We need the rear upright of a walking trainer's side column, 400 a year. Datum: the centre of its foot, which stands on a level base tube 45 mm wide; x points outward, z up.

- A cap stands on its top at z 886.
- Sheet covers lie against its outer and inner sides, 46 mm apart. M4 screws hold the outer one at z 18, 308, 604 and 874, and the inner one at the first three. They are driven from outside, and nobody can reach behind them.
- An 8 mm wall that carries the leg drive is joined to the inner side from z 729 up.
- A lifting handle is joined to the rear face at z 747 and 872.

The patient's foot puts 1,000 N on that wall, 231 mm inboard of the post. Take all of it on this post. Indoor use, wiped with disinfectant.

The load is mostly bending: 1,000 N × 231 mm = 231 N m, sideways. So I stand a 45 × 25 × 2 tube with its 45 mm across the column, which also fills the space between the covers. Mild steel S235 welds readily to base, cap and wall. Bare, it would rust under the disinfectant, so it is painted after welding.

The post is sawn to 886 mm. Four 6 mm holes go straight through both narrow sides, at 18, 308, 604 and 874 mm, for M4 blind rivet nuts, because a loose nut couldn't be held inside the tube.

Those holes lie in the most stressed walls. With them taken out the section modulus is about 2,440 mm³, so the post bends with 231,000 / 2,440 = 95 MPa, well under 235. Drilling through both sides in one pass keeps the inner and outer rows in line. The top hole on the inner side is simply hidden by the drive's wall.

The part in build123d (millimetres):

```python
"""Rear post."""

from build123d import *

TUBE = (45, 25, 2)  # size in x, size in y, wall
CORNER = 3  # outside corner radius of the tubes
RIVET_NUT_HOLE = 6
BASE_TOP = 138
COLUMN_TOP = 1044
CAP_R = 10
CAP_LEG = 10
COLUMN_POST_L = COLUMN_TOP - CAP_R - CAP_LEG - BASE_TOP
COVER_ROWS = (156, 446, 742, 1012)


def box_section(size):
    wide, high, wall = size
    with BuildSketch() as section:
        RectangleRounded(wide, high, CORNER)
        if wall < CORNER:
            RectangleRounded(wide - 2 * wall, high - 2 * wall, CORNER - wall, mode=Mode.SUBTRACT)
        else:
            Rectangle(wide - 2 * wall, high - 2 * wall, mode=Mode.SUBTRACT)
    return section.sketch


def holes(plane, points, d, length=200):
    """Holes square to a plane that reach half their length to each side of it."""
    with Locations(*[plane * Pos(*p) for p in points]):
        Cylinder(d / 2, length, mode=Mode.SUBTRACT)


def column_post(rows):
    extrude(box_section(TUBE), COLUMN_POST_L)
    holes(Plane.YZ, [(0, z - BASE_TOP) for z in sorted(set(rows))], RIVET_NUT_HOLE)


with BuildPart() as post:
    column_post(COVER_ROWS)

result = post.part
```
